The switching mechanism of a three-pole breaker hangs between two equal plates astride the centre pole. Each holds every pivot and stop in place. Positions are from the contact rotor's axis: forwards, upwards.

- Pins with 3 mm ends at (13.2, 9.8), (−13.2, −9.8), (19, −5.7) and (21.8, −33.5).
- Handle pivot at (19.5, −17.5) and its stop at (29.2, −25.9), both with 3 mm ends. A stop pin with 4 mm ends at (23.2, 4.2).
- Two opposite 3 mm coupling pins pass through on a radius of 9.4 mm and swing 35°. One goes from 54° to 89° above the forward direction. The plate must stop both at the 89° end.
- The inner face is 13.8 mm from the pole's middle; the next pole's bearing boss begins at 15.4 mm.
- Room: 18 mm behind the axis, 37 mm in front, 37.5 mm below, 15 mm above. From the back to 10 mm in front of the axis, a wall of the case leaves only 21 mm below.
- Up to 285 N on the handle's stop, 240 N on its pivot.
- 400,000 a year.

Seven holes and two slots must agree between two plates, or the pins bind. One compound stroke therefore pierces and blanks the whole plate, so every pivot keeps its place relative to the others.

Only 1.6 mm lies between the inner face and the next pole's boss. Sheet of 1.2 mm leaves 0.4 mm free. It is enough: the worst pin load gives 285/(3 × 1.2) = 79 MPa of mean bearing pressure, which mild steel DC01 carries. Zinc plating protects it.

The outline is about 51 mm each way, drawn round the pivots, with a foot reaching down to the lowest one. Outer corners have a 3 mm radius.

The curved slots are 3.6 mm wide for the 3 mm coupling pins. At one end each is shortened by 1.8°, or 0.3 mm, so that its end meets the pin exactly at OFF. At the other end the pin keeps 0.3 mm of air, so the plate never limits contact pressure.

The part in build123d (millimetres):

```python
"""Side plate. X points forwards and Y upwards from the case's lower back edge; the contact rotor's axis is at (21, 76)."""

from math import acos, asin, atan2, cos, degrees, radians, sin
from build123d import *

CUT = Mode.SUBTRACT
BOTH = (-1, 1)


def polar(r, angle):
    return Vector(r * cos(radians(angle)), r * sin(radians(angle)))


def turned(point, angle):
    return Vector(point).rotate(Axis.Z, angle)


def heading(a, b):
    return degrees(atan2(b.Y - a.Y, b.X - a.X))


def meet(a, ra, b, rb):
    """The point ra from a and rb from b, left of the line from a to b."""
    span = (b - a).length
    return a + polar(ra, heading(a, b) + degrees(acos((span**2 + ra**2 - rb**2) / (2 * span * ra))))


ROTOR = Vector(21, 76)
OPEN = 29
ROD_CIRCLE = 9.4
ROD_ANGLE = 60
ROD_D = 3
PIVOT = Vector(40.5, 58.5)
OFF = -8
CRADLE, APEX, LATCH = Vector(40, 70.3), Vector(58.7, 63), Vector(42.8, 42.5)
UPPER_LINK = 17.3
LOWER_LINK = 26.3
UPPER_EYE = 8
CHEEK_T = 1.2
HUB = 4.2
PIN_D = 3.9
TENON = 3
SPACER_D = 5
STOP_D = 6
STOP_TENON = 4
TRIP = 25
CRADLE_RESET = 1.7  # past its latched place, so that the latch drops over the hook
YOKE_WIDE = 12.2
YOKE_OFFSET = 1.4
YOKE_LOW = YOKE_OFFSET - YOKE_WIDE / 2
NOSE_Y = turned(APEX - PIVOT, -OFF).Y
STOP = CRADLE + turned((8, HUB + STOP_D / 2), TRIP)  # stops the tripped cradle, and the yoke's wings at ON


def handle_at(cradle):
    """The handle's angle when its flange lies on the nose of the cradle."""
    apex = CRADLE + turned(APEX - CRADLE, cradle)
    return heading(PIVOT, apex) - degrees(asin(NOSE_Y / (apex - PIVOT).length)) - OFF


RESET = -handle_at(-CRADLE_RESET)
ROD = ROTOR - polar(ROD_CIRCLE, ROD_ANGLE + OPEN)
KNEE_ON = meet(APEX, UPPER_LINK, CRADLE, (UPPER_EYE + SPACER_D) / 2)  # nearly straight, on the cradle pin's spacers
CLOSE = (heading(ROTOR, ROD) - heading(ROTOR, meet(KNEE_ON, LOWER_LINK, ROTOR, ROD_CIRCLE))) % 360
STUDS = [PIVOT, PIVOT + turned((11, YOKE_LOW - PIN_D / 2), OFF - RESET)]  # the yoke's pivot and its stop past OFF
CASSETTE_PINS = [ROTOR + Vector(13.2, 9.8) * s for s in BOTH]
FRAME_PINS = [*CASSETTE_PINS, CRADLE, LATCH]


def outline(points, r=0):
    """A polygon with rounded corners. A corner is a point, or (point, its own radius)."""
    corners = [(p, r) if isinstance(p, Vector) or isinstance(p[0], (int, float)) else p for p in points]
    with BuildSketch() as s:
        Polygon(*[Vector(p) for p, _ in corners], align=None)
        for p, radius in corners:
            if radius:
                fillet(s.vertices().sort_by_distance(Vector(p))[0], radius)
    return s.face() if s.face().normal_at().Z > 0 else -s.face()


def rod(at, d, z, mode=Mode.ADD):
    add(Pos(Vector(at) + (0, 0, min(z))) * Solid.make_cylinder(d / 2, abs(z[1] - z[0])), mode=mode)


def rod_slot(wide, high, short=0):
    with BuildPart() as p:
        with BuildSketch():
            with BuildLine(mode=Mode.PRIVATE):
                arc = CenterArc((0, 0), ROD_CIRCLE, ROD_ANGLE + OPEN - CLOSE, CLOSE - short)
            SlotArc(arc, wide)
        extrude(amount=high)
    return p.part


with BuildPart() as p:
    extrude(outline([(3.5, 61.5), (31, 56.5), (38.9, 48), (38.9, 38.7), (47, 38.7), (55, 47), (55, 76), (47, 86), (37, 90), (17.5, 90),
                     (15, 77), (3.5, 70.5)], 3), CHEEK_T)
    for at in (*FRAME_PINS, *STUDS):
        rod(at, TENON, (0, CHEEK_T), CUT)
    rod(STOP, STOP_TENON, (0, CHEEK_T), CUT)
    with Locations(ROTOR), PolarLocations(0, 2):  # the slots' ends stop the coupling pins at OFF
        add(rod_slot(ROD_D + 0.6, CHEEK_T, short=1.8), mode=CUT)

result = p.part
```
